Two chains climb from a motor to a roller bed, below the bed's long side guard. People walk past, so fingers and dripping oil need stopping here. Distances are outward from the bed rail's axis and down from its top.

- Chains and shaft end reach 82 mm out; the lowest chain reaches 238 mm down.
- At the guard's lower edge, 12 mm down, the chains spread 218 mm either side of the middle.
- The guard's outer face is 100 mm out. It consists of four lengths that come off separately; two of them meet at the middle.
- Two sheets on the rail close the back, 27 mm out. The 84 mm between them is left for the motor, whose face is 14 mm out; its cradle lies below, 24 mm out and 300 mm down. Separate plates, 2 mm thick, close this part's ends.
- Oil pans begin 313 mm either side of the middle.
- 40 a year.

One fold gives an upright face in front of the chains and a floor beneath them, and a second gives the floor a lip to hold oil. The face is 295 mm high. It laps the guard by 20 mm and hangs down to 286 mm, which leaves about 46 mm under the lowest chain for slack and dripping oil.

The floor brings the depth to 72 mm and ends 3 mm short of the back sheets, too narrow a gap for a finger, yet the cover still pulls straight off. Between the sheets it ends 16 mm short of the motor's face. There the cradle below leaves only 6 mm open from straight beneath, but the floor alone would leave about 14 mm on a slant from the front, enough for a finger to get in and up to the chains.

Oil would run off a plain back edge through the gap behind it. So this edge has a lip folded 15 mm up, with floor and lip welded tight to the end plates. The lip still passes 33 mm under the lowest chain.

Against fingers, the same edge also has a 2 mm strip welded on beneath it, hanging 20 mm down and 320 mm long, as wide as the cradle and centred on it. It stands flush with the lip's back, and its weld fills the outside of the bend. The strip reaches past the cradle's top, so only the 6 mm in front of the cradle stays open, and it pulls straight off with the cover.

At 620 mm long, plus two 2 mm end plates, it just fits between the oil pans and clears the spread chains by 92 mm a side. It is welded to one guard length and merely laps the other, so the length with the cover comes off first and the other after it.

Sheet of 2 mm S235, laser-cut and folded to a 2.5 mm inside radius, is stiff enough at this size. It is painted with its guard.

The part in build123d (millimetres):

```python
"""Drive cover, drawn lying on its face: x runs down from its top edge, y along the bed from the middle, and z toward the rail from the face's outer side, 102 out."""

from build123d import *

BEND_RATIO = 1.25  # inside radius over thickness
DRIVE_COVER = (295, 72, 620, 2)
COVER_LIP = 15  # keeps the oil on the floor
FINGER_STRIP = (20, 320)  # drop below the floor, length; laps the front of the motor's cradle


def folded(base, flange, width, t, back=0, lip=0):
    """Sheet on z = 0 from x = 0 to base, folded up there, and at x = 0 too if back gives a height; a lip turns the flange's edge back over the sheet."""
    r = BEND_RATIO * t
    with BuildPart() as part:
        with BuildSketch(Plane.XZ) as section:
            Rectangle(base, t, align=Align.MIN)
            with Locations((base - t, 0)):
                Rectangle(t, flange, align=Align.MIN)
            if back:
                Rectangle(t, back, align=Align.MIN)
            if lip:
                with Locations((base - lip, flange - t)):
                    Rectangle(lip, t, align=Align.MIN)
            for x, z, radius in [(base, 0, r + t), (base - t, t, r)] + [(0, 0, r + t), (t, t, r)] * bool(back) + [(base, flange, r + t), (base - t, flange - t, r)] * bool(lip):
                fillet(section.vertices().sort_by_distance((x, z, 0))[0], radius)
        extrude(amount=width / 2, both=True)
    return part.part


down, deep, _, t = DRIVE_COVER
with BuildPart() as cover:
    add(folded(*DRIVE_COVER, lip=COVER_LIP))
    with Locations((down - t, 0, deep - t)):  # the strip runs into the lip's bend, where it is welded
        Box(t + FINGER_STRIP[0], FINGER_STRIP[1], t, align=(Align.MIN, Align.CENTER, Align.MIN))

result = cover.part
```
